- One shaft for motor and vacuum pump: 2,800 rpm, 2.6 N·m.
- Datum: pump face. Positions in mm, positive toward the fan.
- Pump rotor: 18 mm bore, from 0 to −65, sliding on a 6 × 6 × 25 mm key. Gas pushes it sideways with up to 663 N at −32.5. An end cover closes the chamber at −65.
- Seal: lip for a 19 mm track, between 3 and 10. The seal is fitted last, from the pump's end.
- Bearings: 6204 (20 mm bore) from 14 to 28, already in its housing when the shaft enters from the fan side; 6202 (15 mm bore) from 160 to 171.
- Motor cage: 24 mm bore, pressed on, 56 to 131.
- Fan: 14 mm bore with a flat 5.5 mm from the axis, 181 to 201, held by a circlip.
- 3,000 a year.

The order of fitting sets the steps. The largest diameter, 26 mm, lies between the front bearing and the cage, and gives each a shoulder. From there the shaft only gets smaller both ways: 20, 19 and 18 mm toward the pump; 24, 20, 15 and 14 mm toward the fan. The 19 mm seal track passes through the 20 mm bearing without touching it, and a 2.5 mm cone leads the seal's lip on.

It is C45 bar, turned, hardened on the seal track, and then ground on the track and the seats. The worst bending is at the 19 mm neck beside the bearing: 663 N × 46.5 mm / 673 mm³ = 46 MPa, which is low for this steel.

The seal track is induction-hardened to 45 HRC or more from 3 to 10. Plain C45 has about 200 HB, and the lip, which rubs at 2.8 m/s, needs at least 45 HRC, or it wears a groove and oil leaks toward the motor. The hardening comes before the grinding, which takes off any distortion. The track is plunge-ground, so that no turning spiral carries oil out.

The rotor seat is 0.02 mm under size so that the rotor can slide. Bearing seats are 0.01 mm and the cage seat 0.05 mm over. The nose ends at −53, 12 mm short of the end cover. A milled slot holds the key, and a flat drives the fan.

The model, in FreeCAD:

```python
"""Shaft."""

import math
import FreeCAD as App
import Part
from FreeCAD import Vector

ROTOR_BORE = 18
KEY = 6
KEY_L = 25
KEY_SINK = 3.5
KEY_AT = -16.5
HUB_ROOM_H = 3
FLANGE_T = 30
TRACK_D = 19  # induction-hardened to 45 HRC or more from 3 to 10, then plunge-ground
LIP_LEAD = 2.5
BEARING_AT = 14
FRONT_BEARING, REAR_BEARING = (20, 28.6, 47, 14), (15, 21.4, 35, 11)  # 6204 and 6202: bore, inner ring, outside, width
FAN_GROOVE = 13.4
FAN_GROOVE_W = 1.1
FRAME_L = 126
STACK_AT = 56
STACK_L = 75
CAGE_BORE = 24
REAR_BEARING_AT = 4
FAN_HUB = 20
FAN_BORE = 14
FAN_FLAT = 5.5
FAN_AT = 181
SHAFT_NOSE, SHAFT_TAIL, SHAFT_CHAMFER, CENTRE_H = -53, FAN_AT + FAN_HUB + 4, 0.8, 3
REAR_SEAT = FLANGE_T + FRAME_L + REAR_BEARING_AT
SHAFT_STEPS = [(ROTOR_BORE, SHAFT_NOSE), (TRACK_D, HUB_ROOM_H), (FRONT_BEARING[0], BEARING_AT), (26, BEARING_AT + FRONT_BEARING[3]), (CAGE_BORE, STACK_AT),
               (20, STACK_AT + STACK_L), (REAR_BEARING[0], REAR_SEAT), (FAN_BORE, FAN_AT)]  # diameter, start
SHAFT_FITS = [-0.02, 0, 0.01, 0, 0.05, 0, 0.01, 0]  # bearing seats m5


def ring(bore, outside, height):
    return Part.makeCylinder(outside / 2, height).cut(Part.makeCylinder(bore / 2, height))


ends = [z for _, z in SHAFT_STEPS[1:]] + [SHAFT_TAIL]
steps = [Part.makeCylinder((d + fit) / 2, end - start, Vector(0, 0, start))
         for (d, start), fit, end in zip(SHAFT_STEPS, SHAFT_FITS, ends)]
shaft = steps[0].multiFuse(steps[1:]).removeSplitter()
rims = sorted([e for e in shaft.Edges if isinstance(e.Curve, Part.Circle)], key=lambda e: e.CenterOfMass.z)
shaft = shaft.makeChamfer(SHAFT_CHAMFER, [rims[0], rims[-1]])

shaft = shaft.cut(ring(FAN_GROOVE, 20, FAN_GROOVE_W).translated(Vector(0, 0, FAN_AT + FAN_HUB)))
shaft = shaft.cut(Part.makeBox(5, 20, 30, Vector(-FAN_FLAT - 5, -10, FAN_AT)))

key_x = KEY_SINK - ROTOR_BORE / 2
r = KEY / 2
low, high = KEY_AT - KEY_L / 2, KEY_AT + KEY_L / 2
a, b = Vector(key_x, -r, low + r), Vector(key_x, r, low + r)
c, d = Vector(key_x, r, high - r), Vector(key_x, -r, high - r)
slot = Part.Wire([
    Part.Arc(a, Vector(key_x, 0, low), b).toShape(),
    Part.LineSegment(b, c).toShape(),
    Part.Arc(c, Vector(key_x, 0, high), d).toShape(),
    Part.LineSegment(d, a).toShape(),
])
shaft = shaft.cut(Part.Face(slot).extrude(Vector(-KEY, 0, 0)))

# centre for grinding
shaft = shaft.cut(Part.makeCone(CENTRE_H * math.tan(math.radians(30)), 0, CENTRE_H, Vector(0, 0, SHAFT_NOSE)))
# lead-in for the seal's lip
lead = Part.makeCone((ROTOR_BORE + SHAFT_FITS[0]) / 2, TRACK_D / 2, LIP_LEAD, Vector(0, 0, SHAFT_STEPS[1][1] - LIP_LEAD))
shaft = shaft.fuse(lead).removeSplitter()

result = shaft
Part.show(result)
```
